This gear wheel turns the forearm of a welding robot. z runs forward from the forearm's rear end face.
- Forearm: Ø60 spigot, starting at z 0; twelve M5 threads in its end, on a 49 mm circle.
- Driving pinion: 13 teeth, module 1.25, 20°, profile shift +0.3, teeth from z −14 to +4, axis 73.1 mm away; an eccentric at its front bearing sets the backlash at assembly. Reduction 8:1.
- A Ø28 tube turns through the middle.
- Room: another gear ends at z −15, and a nut begins at z +7.
- 140 Nm peak, both directions, with little backlash.
- Runs in oil; 1,500 a year.
- Our shop has no gear grinder.

Eight times 13 teeth makes 104. At module 1.25 the pair's standard distance is 73.125 mm, so the pinion's +0.3 shift is answered with −0.3 here. At 140 Nm the teeth carry 140 / 0.065 = 2,150 N, which is 135 N per millimetre over a 16 mm face.

Those flanks need a hard skin, but a quench would warp a 132 mm ring and nobody could grind it true again. So 16MnCr5 is hobbed to its final size and gas nitrided, without a quench. The teeth are thinned by only 0.03 mm.

The middle is a 7 mm web. In front of it a Ø60 recess, 3 mm deep, centres the wheel on the forearm and is ground. Behind it a 6 mm recess sinks the 5 mm screw heads below the face, clear of the neighbouring gear. The 36 mm bore leaves 4 mm round the turning tube. Twelve 5.5 mm holes take the screws.

The part in CadQuery (millimetres):

```python
"""Axis 4 wheel. Here z = 0 is its rear face, 13 mm behind the forearm's end face; z runs forward."""

import math
import cadquery as cq

MODULE = 1.25
TEETH = 104
WIDTH = 16
BORE = 36
SHIFT = -0.3
TIP = MODULE * (TEETH + 2 + 2 * SHIFT)
BACKLASH = 0.025 * MODULE
WHEEL_SPIGOT = 60
WHEEL_4_WEB = (6, 13)


def polar(radius, angle):
    return radius * math.cos(math.radians(angle)), radius * math.sin(math.radians(angle))


def half_tooth(r):
    """Half the angle that an involute tooth of 20 degrees spans at the radius r."""
    pressure = math.acos(min(MODULE * TEETH / 2 * math.cos(math.radians(20)) / r, 1))
    thickness = math.pi / 2 + 2 * SHIFT * math.tan(math.radians(20)) - BACKLASH / MODULE
    return math.degrees(thickness / TEETH + math.tan(math.radians(20)) - math.radians(20) - math.tan(pressure) + pressure)


def tooth_outline():
    """The first tooth is on +x; each flank is one arc through points of the involute."""
    root, tip = TIP / 2 - 2.25 * MODULE, TIP / 2
    flank = root + 0.3 * (tip - root)
    outline = cq.Workplane("XY").moveTo(*polar(root, -half_tooth(root)))
    for k in range(TEETH):
        middle = 360 * k / TEETH
        outline = (
            outline
            .threePointArc(polar(flank, middle - half_tooth(flank)), polar(tip, middle - half_tooth(tip)))
            .threePointArc(polar(tip, middle), polar(tip, middle + half_tooth(tip)))
            .threePointArc(polar(flank, middle + half_tooth(flank)), polar(root, middle + half_tooth(root)))
            .threePointArc(polar(root, middle + 180 / TEETH), polar(root, middle + 360 / TEETH - half_tooth(root)))
        )
    return outline.close()


wheel = (
    tooth_outline()
    .extrude(WIDTH)
    .faces("<Z").workplane(origin=(0, 0, 0))
    .hole(62, WHEEL_4_WEB[0])
    .faces(">Z").workplane(origin=(0, 0, 0))
    .hole(WHEEL_SPIGOT, WIDTH - WHEEL_4_WEB[1])
    .edges(cq.selectors.NearestToPointSelector((0, 0, WIDTH)))
    .chamfer(0.4)
    .faces(">Z").workplane(origin=(0, 0, 0))
    .hole(BORE)
    .faces(">Z").workplane(origin=(0, 0, 0))
    .polarArray(49 / 2, 0, 360, 12)
    .hole(5.5)
)

result = wheel
```
